Two sloping stays hold the top of the radiator in our generator set, one on each side. At the foot each stay needs an anchor on the engine's cross beam.

The beam's top is 160 mm wide with a 14 mm bend along each edge, so it is flat to 66 mm either side of its middle line. The stay's bolt sits 40 mm above it and 40 mm in front of the beam's middle line. The stay is an angle of 4 mm sheet that leans 20° forward; its flat leg is 40 mm wide, has an 11 mm hole for an M10 x 20 bolt and runs 20 mm past it. Its inner face lies 580 mm from the set's centre line, and the anchor goes on the inside of that. The bolt is put in from outside.

For transport, allow a 1 g jolt on the cooling pack, about 200 kg with its coolant: 1,960 N × 840 mm / 441 mm, shared by two stays, is 1.9 kN along each. The engine shakes the beam all day. 240 a year.

The anchor is a small upright plate, cut by laser from 10 mm S235 and tapped M10, so the bolt goes in from outside without a nut to hold behind it.

The thread decides the thickness: 10 mm gives 6.7 turns. Strength would allow less. The stay pulls about 7 mm beside the plate's middle, so at the foot 1,900 × 7 / (60 × 10² / 6) is about 13 MPa; the forward bending and the direct pull add some 7.

The plate is 60 mm wide at the beam and tapers to 40 mm at the top, since the forward part of the pull bends it most at the foot. It ends 20 mm above the hole, with 15 mm corner radii. At the foot its front 4 mm stand over the beam's bend, with a gap of up to 0.6 mm that the weld bridges.

With the hole 40 mm up, the lowest corner of the leaning stay clears the beam by about 14 mm. That leaves room for the weld. The outline is symmetrical and the thread goes right through, so the same piece serves both sides.

The model, in FreeCAD:

```python
"""Stay lug, lying flat: the origin is on the bolt's axis, +Y is up and the beam's top is at y = -40."""

import FreeCAD as App
import Part
from FreeCAD import Vector

BEARER_TOP = 465
MOUNT_X = (-560, 575, 1480)
STAY_LUG_T = 10
STAY_FOOT = (MOUNT_X[0] - 40, BEARER_TOP + 40)

drop = BEARER_TOP - STAY_FOOT[1]

corners = [(30, drop), (20, 20), (-20, 20), (-30, drop)]
profile = Part.makePolygon([Vector(x, y, 0) for x, y in corners + corners[:1]])
plate = Part.Face(profile).extrude(Vector(0, 0, STAY_LUG_T))

# Round the two upright edges at the top of the lug
upright = [e for e in plate.Edges
           if abs(e.CenterOfMass.z - STAY_LUG_T / 2) < 1e-6 and e.CenterOfMass.y > 0]
plate = plate.makeFillet(15, upright)

result = plate.cut(Part.makeCylinder(10 / 2, STAY_LUG_T + 2, Vector(0, 0, -1)))
Part.show(result)
```
